Boards and lead frames up to 330 mm square lie on five like shelves in a plasma chamber, 70 mm apart, each loaded with 3 kg; 300 shelves are needed a year. Each is also an electrode, slides out by hand, and must let gas sink through. Depths count from the shut door's inner face. PTFE rails run from 12 to 312 mm; their faces are 400 mm apart, and their grooves are 2.6 mm high with floors 425 mm apart. At 342 mm a metal stop, 194 to 214 mm from the centreline, halts one rear corner, on the right or left by turns from level to level; a spring contact presses on the shelf's top 19 mm before it. The earthed back wall is at 380 mm. Shelves may reach 120 °C between cooler walls, in argon or oxygen plasma at 10 Pa and above.

A shelf must stay flat, conduct at its rear corners and never touch the back wall.

I fold it from 2 mm 5052 aluminium, which bends without cracking and makes contact bare. The load area is 376 x 375 mm. A flat sheet would sag over 1 mm under 3 kg; a 15 mm lip folded down at front and rear makes it about fifteen times stiffer across the rails.

The edges that slide are 423 mm apart, 1 mm short of each groove's floor. Heated by 100 K, the shelf grows by 423 x 0.000023 x 100 = 1 mm in all, so it stays free. These edges end at the stop, while the middle runs on between the stops to within 2.5 mm of the wall.

Only one corner is stopped, so a push could turn the shelf until its other side touched the wall. Two ears, 6 mm long, prevent this by meeting the rails' front ends after 0.5 mm.

Gas passes through 196 holes of 12 mm. The shape is symmetrical, so it fits every level.

The model, in CadQuery:

```python
"""Shelf. The origin is the middle of its top face, with y to the rear; the shut door's inner face is at y = -190."""

import cadquery as cq

ROOM_D = 380
SEAL_Y = -22  # the shut door's inner face; this and BUS_STOP_Y count from a plane 22 mm behind it
SHELF_W, SHELF_D, SHELF_T, SHELF_LIP, LOAD_W = 423, 375, 2, 15, 376
RUNNER_BACK, RUNNER_R = 5, 3  # the flat edges that slide in the rails
SHELF_EAR_W, SHELF_EAR_D, SHELF_EAR_R = 6, 4, 1  # ears before the rails' ends keep a shelf square, clear of the back wall
PERFORATION, PERFORATION_PITCH, PERFORATIONS = 12, 25, 14
SHELF_Y = SEAL_Y + ROOM_D / 2
BUS_STOP_Y = 320

y = SHELF_D / 2
start, stop = RUNNER_BACK - y, BUS_STOP_Y - SHELF_Y

# The bent sheet: a flat top with a lip down at the front and back
tray = (
    cq.Workplane("YZ")
    .polyline([
        (y, -SHELF_LIP),
        (y, 0),
        (-y, 0),
        (-y, -SHELF_LIP),
        (-y + SHELF_T, -SHELF_LIP),
        (-y + SHELF_T, -SHELF_T),
        (y - SHELF_T, -SHELF_T),
        (y - SHELF_T, -SHELF_LIP),
    ])
    .close()
    .extrude(LOAD_W / 2, both=True)
    .edges("|X and >>Z[-2]")
    .fillet(SHELF_T)
    .edges("|X and >Z")
    .fillet(2 * SHELF_T)
)

runners = (
    cq.Workplane("XY", origin=(0, start, -SHELF_T))
    .box(SHELF_W, stop - start, SHELF_T, centered=(True, False, False))
    .edges("|Z and >Y")
    .fillet(RUNNER_R)
)

ears = (
    cq.Workplane("XY", origin=(0, start, -SHELF_T))
    .box(SHELF_W + 2 * SHELF_EAR_W, SHELF_EAR_D, SHELF_T, centered=(True, False, False))
    .edges("|Z")
    .fillet(SHELF_EAR_R)
)

result = (
    tray.union(runners)
    .union(ears)
    .copyWorkplane(cq.Workplane("XY"))
    .rarray(PERFORATION_PITCH, PERFORATION_PITCH, PERFORATIONS, PERFORATIONS)
    .hole(PERFORATION, 2 * SHELF_T)
)
```
